In a robot's wrist drive a motor pinion turns this wheel, which turns a hypoid pinion's shaft. An M10 nut on the shaft's end presses through the wheel onto the inner ring of a tapered roller bearing, and so sets the bearings.

Datum: the bearing's face, counting toward the nut.
- Bearing: 30203, its inner ring 17 mm in the bore and about 28 mm across at this face.
- Shaft: 12 mm across up to 14 mm, then M10 thread.
- Key: 4 × 4 mm, from 5 to 13 mm.
- Mating pinion: module 1, 28 teeth, 20°, 35 mm away, teeth from 4.7 to 18 mm.
- Room: 40 mm across up to 4 mm, then 46 mm across up to 20 mm.
- Torque 2.9 N m at most, speed 3,000 rpm, in grease.

The shop cannot grind teeth. It makes 300 a year.

The centre distance fixes the tooth count: 2 × 35 − 28 = 42 at module 1. The tip circle is 44 mm, which leaves 1 mm all round in the 46 mm room.

Since teeth can't be ground, nothing may distort them after cutting. The blank is turned from 42CrMo4 bought quenched and tempered, then hobbed and broached, with no heat treatment to follow. The tooth force is only 2.9 / 0.021 = 138 N on a 10 mm face.

The teeth run from 6 to 16 mm, inside the pinion's length at both ends. A hub 24 mm across fills the first 6 mm and meets the bearing's inner ring, clear of the outer one. The wheel is 16 mm long in all, 2 mm more than the plain shaft, so the nut clamps the wheel and never bottoms on the shaft's step.

The part in CadQuery (millimetres):

```python
"""Spur wheel. The bearing's face is at z = -6, and the nut lies toward -z."""

import math
import cadquery as cq

WRIST_MODULE = 1
WRIST_WHEEL_TEETH = 42


def polar(radius, angle):
    return (radius * math.cos(math.radians(angle)), radius * math.sin(math.radians(angle)))


def tooth_gaps(module, teeth, start, end):
    """Involute spur teeth, 20 degrees, one tooth on +x."""
    pitch, pressure = module * teeth / 2, math.radians(20)
    base, root = pitch * math.cos(pressure), pitch - 1.25 * module
    tip = pitch + module
    backlash = 0.05 * module

    def half_gap(r):
        roll = math.acos(min(base / r, 1))
        return math.degrees(math.pi / (2 * teeth) + backlash / (2 * pitch) + math.tan(roll) - roll - math.tan(pressure) + pressure)

    radii = (root, pitch, tip + 0.2)
    gaps = cq.Workplane("XY", origin=(0, 0, start))
    for k in range(teeth):
        middle = 360 * (k + 0.5) / teeth
        left, right = ([polar(r, middle + side * half_gap(r)) for r in radii] for side in (1, -1))
        gaps = (
            gaps.moveTo(*left[0])
            .threePointArc(left[1], left[2])
            .lineTo(*right[2])
            .threePointArc(right[1], right[0])
            .close()
        )
    return gaps.extrude(end - start)


def keyway(width, top, start, end):
    """DIN 6885, on +x."""
    return cq.Workplane("XY", origin=(0, 0, start)).box(top, width, end - start, centered=(False, True, False))


SPUR_WHEEL_TIP = WRIST_MODULE * (WRIST_WHEEL_TEETH / 2 + 1)
SPUR_WHEEL_PROFILE = [(6.3, -22), (SPUR_WHEEL_TIP, -22), (SPUR_WHEEL_TIP, -12), (12, -12), (12, -6.5), (11.5, -6), (6.3, -6), (6, -6.3), (6, -21.7)]

result = (
    cq.Workplane("XZ")
    .polyline(SPUR_WHEEL_PROFILE)
    .close()
    .revolve(360, (0, 0, 0), (0, 1, 0))
    .cut(tooth_gaps(WRIST_MODULE, WRIST_WHEEL_TEETH, -22, -12))
    .cut(keyway(4, 7.8, -22, -6))
)
```
